- Housing between a strain wave gear's fixed toothed ring and the output bearing of a small swing arm.
- Datum: the ring's output face, on the axis.
- Ring: 60 mm across, 6.5 mm thick, with holes for six M3 screws on a 54 mm circle, at 30°, 90° and so on. It must be centred, and the joint must hold grease.
- Flexible cup: 43 mm across, turning, reaching 21.4 mm out.
- Bearing: 55 mm outside, 10 mm wide, starting at 23 mm.
- An end cover closes the bearing with a 55 mm spigot and a seal in the first 2 mm beyond the bearing. It has six M3 screws on a 60.5 mm circle, at 30°, 90° and so on.
- A 10 mm air fitting leaves that cover sideways at 0°, 41.5 mm out.
- Worst load: 1,480 N across the axis, 52 mm out, when the arm meets a stop.
- 100 a year.

Everything here is round and on one axis, so the case is turned from 6061 in two chuckings, then drilled and notched on the mill. It is 68 mm across and 44 mm long.

One end has a 60 mm recess, 1.5 mm deep, which centres the toothed ring. A 49 mm step, 0.75 mm deep, lies inside the screw circle and takes a 1 mm O-ring for the grease. Behind it a 46 mm bore leaves 1.5 mm round the flexible cup and forms the bearing's shoulder. The bearing seat is 55 mm and runs on to the open end, so it guides the cover's spigot too.

The stop load tips the case with 1,480 × 0.052 = 77 N m. On the 54 mm circle this pulls the worst M3 screw with 2 × 77 / (6 × 0.027) = 950 N, under a preload of about 2 kN.

A 12 mm notch at the open end lets the air fitting out. It starts 3 mm beyond the bearing, past the cover's seal.

The part in FreeCAD (millimetres):

```python
"""Reducer case. The toothed ring's output face, the brief's datum, is at z = 26.5; z points toward the bearing."""

import math
import FreeCAD as App
import Part
from FreeCAD import Vector

PITCH = {3: 0.5, 4: 0.7, 5: 0.8, 6: 1, 8: 1.25}
LEAD_IN = 0.5
WEB_T = 21.5
RECESS = 1.5
FACE_RING_D = 49
FACE_GLAND = 0.75
SPLINE_D, SPLINE_W, SPLINE_PCD, SPLINE_ANGLES = 60, 6.5, 54, range(30, 360, 60)  # strain wave set, size 17
CASE_D = 68
CASE_L = 44
CUP_ROOM_D = 46
ROLLER_D = 55
ROLLER_Z = 49.5
UNION_PCD = 60.5
PORT_Z = 68
FITTING_D = 10
SPLINE_Z = WEB_T - RECESS + SPLINE_W
CASE_Z = SPLINE_Z - RECESS
CASE_END = CASE_Z + CASE_L
CASE_BORE = [(SPLINE_D, CASE_Z), (SPLINE_D, SPLINE_Z), (FACE_RING_D, SPLINE_Z), (FACE_RING_D, SPLINE_Z + FACE_GLAND), (CUP_ROOM_D, SPLINE_Z + FACE_GLAND),
             (CUP_ROOM_D, ROLLER_Z), (ROLLER_D, ROLLER_Z), (ROLLER_D, CASE_END - LEAD_IN), (ROLLER_D + 2 * LEAD_IN, CASE_END)]


def around(d, angles, z):
    return [Vector(d / 2 * math.cos(math.radians(a)), d / 2 * math.sin(math.radians(a)), z) for a in angles]


def tap_drill(d):
    return round(d - PITCH[d] + 0.01, 1)


def tapped(d, depth, point, direction):
    """A blind thread, with its tap drill three pitches deeper."""
    thread = Part.makeCylinder(d / 2, depth, point, direction)
    drill = Part.makeCylinder(tap_drill(d) / 2, depth + 3 * PITCH[d], point, direction)
    return thread.fuse(drill).removeSplitter()


def turned(*points):
    """A round piece from the (diameter, z) corners of its half section, revolved about z."""
    corners = [Vector(d / 2, 0, z) for d, z in points]
    half = Part.Face(Part.makePolygon(corners + corners[:1]))
    return half.revolve(Vector(0, 0, 0), Vector(0, 0, 1), 360)


c = 0.5
case = turned((SPLINE_D + 0.6, CASE_Z), (CASE_D - 2 * c, CASE_Z), (CASE_D, CASE_Z + c), (CASE_D, CASE_END),
              *CASE_BORE[:0:-1], (SPLINE_D, CASE_Z + 0.3))
for p in around(SPLINE_PCD, SPLINE_ANGLES, SPLINE_Z):
    case = case.cut(tapped(3, 8, p, Vector(0, 0, 1)))
for p in around(UNION_PCD, SPLINE_ANGLES, CASE_END):
    case = case.cut(tapped(3, 7.5, p, Vector(0, 0, -1)))

notch_w = FITTING_D + 2
notch_z = PORT_Z - FITTING_D / 2 - 0.5
case = case.cut(Part.makeBox(CASE_D, notch_w, CASE_END - notch_z, Vector(0, -notch_w / 2, notch_z)))  # notch for the air fitting

result = case.removeSplitter()
Part.show(result)
```
